- Passes heat from flat coolant tubes to the air blown between them.
- Fills the gap between two columns of tubes: 9.5 mm between their flat sides, 590 mm between the headers. Each column is four tubes deep, 81 mm in all.
- 55 gaps share 2.8 m³/s of air and 60 kW. The mean difference between coolant and air is about 47 K.
- Coolant at up to 105 kPa pushes the thin tube walls outward, and the fin must hold them.
- Joined to the tubes in a furnace near 600 °C. The tubes carry no filler metal.
- Dusty outdoor air, engine vibration.
- 82,500 a year.

Since the tubes bring no filler, the fin is folded from clad 3003 strip, 0.15 mm thick. It is a square wave 9.5 mm high, and its flat crests give the braze a broad contact.

The walls stand 2 mm apart. That gives 294 of them in 586 mm, about 2 mm short of the header at each end. Each fin has 294 × 9.5 × 81 × 2 = 0.45 m² of wall, and 55 have 24.9 m². To move 60 kW at 47 K they must pass 51 W/m²K.

To help that, the strip is lanced into four lengths of 20.25 mm, each set half a pitch from the last, so the air meets a fresh edge four times. Dust can lodge on those edges, which is the price.

The tubes swell against the fin, so its walls work as struts. They have little to do: 0.105 × 2 / 0.15 = 1.4 MPa. Even with hinged ends they would buckle only at π² × 69,000 × 0.15² / (12 × 9.5²) = 14 MPa.

The model, in CadQuery:

```python
"""Coolant fin. Every second strip stands half a pitch aside, so that the air meets a fresh edge."""

import cadquery as cq

FIN_T = 0.15
RAD_FIN_PITCH = 2
RAD_TUBE_D = 18
RAD_TUBE_T = 2.5
RAD_PITCH = 12
RAD_ROW_PITCH = 21
RAD_ROWS = 4
RAD_D = (RAD_ROWS - 1) * RAD_ROW_PITCH + RAD_TUBE_D
RAD_FIN_H, RAD_FIN_WALLS, RAD_FIN_STRIPS = RAD_PITCH - RAD_TUBE_T, 294, 4


def folded_fin(pitch, height, walls, length, shift=0):
    """A square wave, cut to the width of so many walls."""
    e, upper, lower = FIN_T / 2, [], []
    for i in range(-2, walls + 2, 2):
        a, b = i * pitch + shift, (i + 1) * pitch + shift
        upper += [(a - e, FIN_T), (a - e, height), (b + e, height), (b + e, FIN_T)]
        lower += [(a + e, 0), (a + e, height - FIN_T), (b - e, height - FIN_T), (b - e, 0)]
    width = (
        cq.Workplane("XY")
        .box((walls - 1) * pitch + FIN_T, 3 * length, 3 * height, centered=(False, True, True))
        .translate((-e, 0, 0))
    )
    return cq.Workplane("XZ").polyline(lower + upper[::-1]).close().extrude(-length).intersect(width)


length = RAD_D / RAD_FIN_STRIPS
waves = [folded_fin(RAD_FIN_PITCH, RAD_FIN_H, RAD_FIN_WALLS, length, shift) for shift in (0, RAD_FIN_PITCH / 2)]
first, *strips = [waves[i % 2].translate((0, i * length, 0)).val() for i in range(RAD_FIN_STRIPS)]

result = cq.Workplane(obj=first.fuse(*strips, glue=True).clean())
```
